Each rotor duct is a hollow nylon ring with a 1.7 mm wall, held from inside by 30 mm tubular struts. This part joins one strut to the ring and keeps its load from tearing the thin wall.

Take the point where the strut's axis meets the wall as datum. The wall there is the inside of a 1,186 mm cylinder; 15 mm below the datum it starts to curve outward on a 52 mm radius. The strut arrives 6 degrees off square, rising outward, and passes through a 30.2 mm hole. It brings up to 200 N along the ring's axis. Air flows past at about 30 m/s, outdoors. The shop needs 144 a year.

Alone, the strut would bear on the edge of its hole: 200 N on 30 x 1.7 mm is 4 MPa, and it could rock there. The shoe adds a pad 52 mm across, bonded to the wall. Its 1,400 mm² carry the same load at 0.14 MPa.

The pad is 1.8 mm thick and follows the wall, including the start of the curve below, with 0.2 mm left for glue. A short collar, 34 mm outside, stands about 9 mm off the wall and holds the strut in a 30.3 mm bore. It leans by the strut's 6 degrees. Both parts are thin, so they disturb the air little.

A curved pad with a tilted collar is awkward to machine but costs nothing extra to print, so it is made in PA12 powder, the same family as the ring it is glued to.

The model, in FreeCAD:

```python
"""Strut shoe. z is the ring's axis, pointing up; the strut runs out along +x and its axis meets the wall, the brief's datum, at x = 593, z = 127.6."""

import math
import FreeCAD as App
import Part
from FreeCAD import Vector

THROAT = 585
LINER = 8
DUCT = [(THROAT + LINER, 292, 150), (638, 382, 38), (704, 352, 50), (692, 185, 330), (633, 53, 22), (THROAT + LINER, 90, 52)]  # radius, height, rounding
STRUT_D = 30
STRUT_FROM = 50
STRUT_FLAT = 54
STRUT_BEND = 150
STRUT_RISE = 6
STRUT_RUN = 492
POD_FLOOR = 62


def sin(angle):
    return math.sin(math.radians(angle))


def cos(angle):
    return math.cos(math.radians(angle))


def rod(d, at, along, length):
    return Part.makeCylinder(d / 2, length, at, along)


def rounded(points, grow=0):
    """An outline of lines and arcs in the XZ plane from convex corners (x, z, radius), grown outwards."""
    ends = []
    for a, b, c in zip(points[-1:] + points, points, points[1:] + points[:1]):
        at, r = Vector(b[0], 0, b[1]), b[2]
        u = (Vector(a[0], 0, a[1]) - at).normalize()
        v = (Vector(c[0], 0, c[1]) - at).normalize()
        half = u.getAngle(v) / 2
        inward = (u + v).normalize()
        centre = at + inward * (r / math.sin(half))
        corner = [at + u * (r / math.tan(half)), centre - inward * r, at + v * (r / math.tan(half))]
        ends.append([centre + (p - centre) * ((r + grow) / r) for p in corner])
    edges = []
    for a, b in zip(ends, ends[1:] + ends[:1]):
        edges.append(Part.Arc(*a).toShape())
        edges.append(Part.LineSegment(a[2], b[0]).toShape())
    return Part.Wire(edges)


SHOE_D, SHOE = 52, 2


def duct_sector(grow, angle):
    """A sector of the duct, centred on the XZ plane."""
    origin, axis = Vector(0, 0, 0), Vector(0, 0, 1)
    section = Part.Face(rounded(DUCT, grow))
    section.rotate(origin, axis, -angle / 2)
    return section.revolve(origin, axis, angle)


# the end of the strut's centre line: a flat run, a bend and a rising run
along = Vector(cos(STRUT_RISE), 0, sin(STRUT_RISE))
end = Vector(STRUT_FROM + STRUT_FLAT, 0, POD_FLOOR + STRUT_D / 2)
end = end + Vector(sin(STRUT_RISE), 0, 1 - cos(STRUT_RISE)) * STRUT_BEND
end = end + along * STRUT_RUN

piece = rod(SHOE_D, end - along * 25, along, 30)
piece = piece.common(duct_sector(SHOE, 12))
piece = piece.fuse(rod(STRUT_D + 4, end - along * 25, along, 30)).removeSplitter()
piece = piece.cut(duct_sector(0.2, 14))
piece = piece.cut(rod(STRUT_D + 0.3, end - along * 30, along, 40))

result = piece.removeSplitter()
Part.show(result)
```
